A servo's gear train needs the large wheel of its third stage, 50,000 a year. It runs in grease at about 330 rpm and carries 0.15 N m when the servo stalls.

- It is fixed on the end of a steel pinion, whose ten teeth are turned down to 4.43 mm in diameter for 1.6 mm, up to a shoulder; only their lands touch the bore. It must not slip there. Heights below are from that shoulder.
- It is driven by a hardened steel pinion on a parallel axis 7.0 mm away: 11 teeth, module 0.3, 20°, shift +0.4, tip 4.14 mm, covering the wheel's whole height.
- Ratio 36:11.
- A shaft 5.7 mm across stands 8.6 mm from the axis.
- A bearing housing lies 1.75 mm above the shoulder at the closest, and another wheel 0.15 mm below it.
- The gears should run with a little backlash, without binding if the centres come 0.05 mm too close.

At 5.36 mm working radius, 0.15 N m is 28 N on a tooth. Over a 1.6 mm face the flanks bear an estimated 1,360 MPa at the worst point. Brass would see about 1,100 MPa against a limit near 700, so the wheel is 42CrMo4, cut from bar already toughened to 30 HRC and left at that.

The blank is turned and reamed, then hobbed with 36 teeth. A shift of -0.56 fits them to the 7.0 mm centres. The teeth are 0.04 mm thin, which allows the centres to close by about 0.055 before they bind.

The tip circle is 11.06 mm, 0.22 clear of the neighbouring shaft. The thickness equals the seat's 1.6 mm and stays 0.15 under the bearing housing.

The bore is 4.4 mm, a press fit 0.03 tight on the pinion. Both mouths are chamfered 0.15, so the wheel can go on either way up.

CAD program (CadQuery, mm):

```python
"""Top wheel."""

from math import acos, cos, degrees, pi, radians, sin, tan
import cadquery as cq

PRESSURE_ANGLE = 20
TOP_WHEEL = dict(module=0.3, teeth=36, shift=-0.56, backlash=0.04)
TOP_FACE = 1.6
TOP_BORE = 4.4
STUB_LEAD = 0.15


def polar(r, degs):
    return r * cos(radians(degs)), r * sin(radians(degs))


def gear_outline(module, teeth, shift, backlash):
    """Involute spur teeth, the first one on +x."""
    angle = radians(PRESSURE_ANGLE)
    pitch_r, tip_r = module * teeth / 2, module * (teeth + 2 + 2 * shift) / 2
    base_r, root_r = pitch_r * cos(angle), pitch_r + (shift - 1.25) * module
    thickness = module * (pi / 2 + 2 * shift * tan(angle)) - backlash

    def flank(r, middle, side):
        roll = acos(min(base_r / r, 1))
        half = thickness / (2 * pitch_r) + tan(angle) - angle - tan(roll) + roll
        return polar(r, middle + side * degrees(half))

    mid_r = (base_r + tip_r) / 2
    outline = cq.Workplane("XY").moveTo(*flank(root_r, 0, -1))
    for k in range(teeth):
        middle, following = 360 * k / teeth, 360 * (k + 1) / teeth
        outline = (
            outline.lineTo(*flank(base_r, middle, -1))
            .threePointArc(flank(mid_r, middle, -1), flank(tip_r, middle, -1))
            .threePointArc(polar(tip_r, middle), flank(tip_r, middle, 1))
            .threePointArc(flank(mid_r, middle, 1), flank(base_r, middle, 1))
            .lineTo(*flank(root_r, middle, 1))
            .threePointArc(
                polar(root_r, (middle + following) / 2), flank(root_r, following, -1)
            )
        )
    return outline.close()


face = TOP_FACE
bore = TOP_BORE

wheel = (
    gear_outline(**TOP_WHEEL)
    .extrude(face)
    .faces(">Z")
    .workplane(origin=(0, 0, 0))
    .cskHole(bore, bore + 2 * STUB_LEAD, 90)
    .faces("<Z")
    .workplane(origin=(0, 0, 0))
    .cskHole(bore, bore + 2 * STUB_LEAD, 90)
)

result = wheel
```
